Between the two electrodes of a toy's salt water cell lies a layer that soaks up a few drops of brine and keeps the electrodes from touching. Both electrodes have faces of 18 × 15.4 mm with 1.2 mm corners, lie 0.5 mm apart and are pressed together with about 1 N. The layer sits in a pocket of about 19.4 × 16.1 mm, centred on them, and the child wets it and may lift it out to rinse. Above the pocket, one at each side, are two barbs that hold the cell's cover, with 18.6 mm between their tips. Each toy has one, so 100,000 are needed a year.

The layer must hold liquid, let ions through and stay whole when it is wet and handled. Nonwoven fabric 0.5 mm thick does all three and fills the gap between the electrodes. A moulded grid would keep them apart but hold hardly any brine.

It measures 19 × 15.9 mm. That is 0.5 mm beyond the electrodes at each side and 0.25 mm at each end, so their edges cannot meet round it if a plate shifts a little. It still lies flat in the pocket. On the way in it is 0.4 mm wider than the gap between the barbs, so a light push bends its soft edges past them. The corners have the electrodes' 1.2 mm radius.

The fabric takes up 19 × 15.9 × 0.5 = 151 mm³, so it can hold at most 0.15 ml, and any excess drains away.

A plain outline without holes is cut from the roll with a steel-rule die, which costs little. The piece is the same either way up and either way round, so a child cannot lay it wrongly.

The part in CadQuery (millimetres):

```python
"""Separator. Its underside is at z = 0, and y counts from the cell's front edge, so its middle is at y = 14.3."""

import cadquery as cq

STACK_W = 18
STACK_Y = (6.6, 22)
STACK_CORNER = 1.2
FABRIC_MARGIN = (1, 0.5)
FABRIC_T = 0.5


def stack_outline(margin=(0, 0)):
    return (
        cq.Sketch()
        .rect(STACK_W + margin[0], STACK_Y[1] - STACK_Y[0] + margin[1])
        .vertices()
        .fillet(STACK_CORNER)
    )


fabric = (
    cq.Workplane("XY", origin=(0, sum(STACK_Y) / 2, 0))
    .placeSketch(stack_outline(FABRIC_MARGIN))
    .extrude(FABRIC_T)
)

result = fabric
```
